Cables leave a robot's upper arm through a round mouth, 76 mm in diameter, on the axis of the elbow. This part closes the mouth and holds a rotary conduit holder exactly on that axis. The mouth's machined rim is 98 mm across and has four M4 threads on an 86 mm circle. The holder has an M40 × 1.5 thread and a hexagon 50 mm across flats in front; a lock nut of the same width and 6 mm thick goes on behind. The conduit tugs and twists at each elbow move. IP50, indoors, 300 a year.

A flat disc does this job. I make it of 3 mm DC01, cut by laser: it stays stiff under the conduit's tugging, and the holder clamps on it between hexagon and nut, so no thread is needed in the sheet.

The centre hole is 40.5 mm, which lets the holder sit 0.25 mm off the disc's centre, and the M4 screws in their 4.5 mm holes let the disc shift by another 0.25 mm. So the holder stays within 0.5 mm of the elbow axis, and the conduit flexes enough to take that up. The lock nut measures 58 mm over its corners and passes into the 76 mm mouth. The disc is 95 mm in diameter, just inside the rim, so no edge stands out to catch a sleeve. Its four 4.5 mm holes on the 86 circle leave 2.25 mm of metal to the edge, which is little but enough for screws that only clamp. The cut edges are tumbled before painting.

The model, in CadQuery:

```python
"""Elbow lid."""

import cadquery as cq

CLEAR = {3: 3.4, 4: 4.5, 5: 5.5, 6: 6.6, 8: 9, 10: 11, 14: 15.5}
LID_T = 3
GLAND_HOLE = 40.5
ARM_LID_D = (130, 95)

k = 1

lid = (
    cq.Workplane("XY")
    .circle(ARM_LID_D[k] / 2)
    .circle(GLAND_HOLE / 2)
    .extrude(LID_T)
    .cut(
        cq.Workplane("XY")
        .polarArray(86 / 2, 45, 360, 4)
        .circle(CLEAR[4] / 2)
        .extrude(LID_T)
    )
)

result = lid
```
